- The lower half of a cable clamp. It supports a 4 mm round cable from below while a screwed-on outlet presses from above, so that a pull on the cable doesn't reach its conductors.
- Datum: the flat metal face it stands on, and the middle of the clamp along the cable.
- The cable's axis runs 5 mm above that face.
- The outlet presses with two jaws, each 1.3 mm thick, 1.8 mm apart. Each is a round-topped arch, 4 mm wide, whose top lies 6.68 mm above the face.
- Between the jaws is a free pocket, 6.4 mm across the cable.
- The jacket should be squeezed by about 15 %, and the cable must not slip.
- The piece must not be able to slide out along the cable.
- About 80 °C; 5,000 a year.

The cable has to be gripped without a sharp edge, in a space of a few millimetres. A small moulding in PA6-GF30 is stiff enough and can carry both a trough and a tooth.

The trough has the cable's own 2 mm radius and its bottom lies 3.32 mm up. Under arches at 6.68 mm that leaves 3.36 mm for a 4 mm cable: a squeeze of 16 %.

Squeezing alone relies on friction. So a cross tooth, 1.6 mm long, rises 0.5 mm above the trough in the gap between the jaws. The jacket is pushed up there and kinks over it. Square edges could cut into the jacket, so the tooth's two top edges across the cable and the edges at the trough's ends are rounded to 0.3 mm. The arches' edges beside the tooth are square too, and the outlet's designer is asked to round them to 0.3 mm as well.

The same tooth keeps the piece in place. It is 6.2 mm wide, more than the 4 mm arches, so it can't pass either jaw. The body is 3.8 mm wide and 4.2 long, which supports the cable under both jaws with 0.1 mm of play. Its rounded ends leave the trough level under about 0.8 mm of each jaw's 1.3 mm.

CAD program (CadQuery, mm):

```python
"""Brake saddle."""

import cadquery as cq

BRAKE_OUTLET = dict(at=92, length=18, nose=0.5, base=21, top=16, height=10, wall=1.5, screws=(9,), across=7, cable=4, cable_z=5, bush=6.5, foot=0, corner=1.2, saddle=6.4)
OUTLET_DRAFT = 1
JAW_T, JAW_GAP, SADDLE_PLAY = 1.3, 1.8, 0.1  # the outlet's two jaws press the jacket on this saddle
JAW_BITE, SADDLE_TOOTH = 0.08, 0.125  # parts of the cable's diameter: jaws and saddle each bite so far, the tooth further
SADDLE_R = 0.3  # on the edges that the jacket bends over
SADDLE_LEN = JAW_GAP + 2 * JAW_T - 2 * SADDLE_PLAY
o = BRAKE_OUTLET

d = o["cable"]
centre = o["cable_z"] + JAW_BITE * d
high = centre - d / 2 + SADDLE_TOOTH * d


def bends(edge):
    """The upper edges that lie across the cable."""
    return abs(edge.Center().y) < d / 4 and edge.Center().z > high / 2


cable = cq.Workplane("YZ", origin=(-SADDLE_LEN / 2, 0, centre)).circle(d / 2).extrude(SADDLE_LEN)
bed = (
    cq.Workplane("XY")
    .rect(SADDLE_LEN, d - 2 * SADDLE_PLAY)
    .extrude(high, taper=OUTLET_DRAFT)
    .cut(cable)
    .edges().filter(bends).fillet(SADDLE_R)
)

# rounded before it joins the body, since its flanks run out at the trough's rims
tooth = (
    cq.Workplane("XY")
    .rect(JAW_GAP - 2 * SADDLE_PLAY, o["saddle"] - 2 * SADDLE_PLAY)
    .extrude(high, taper=OUTLET_DRAFT)
    .edges().filter(bends).fillet(SADDLE_R)
)

result = bed.union(tooth)
```
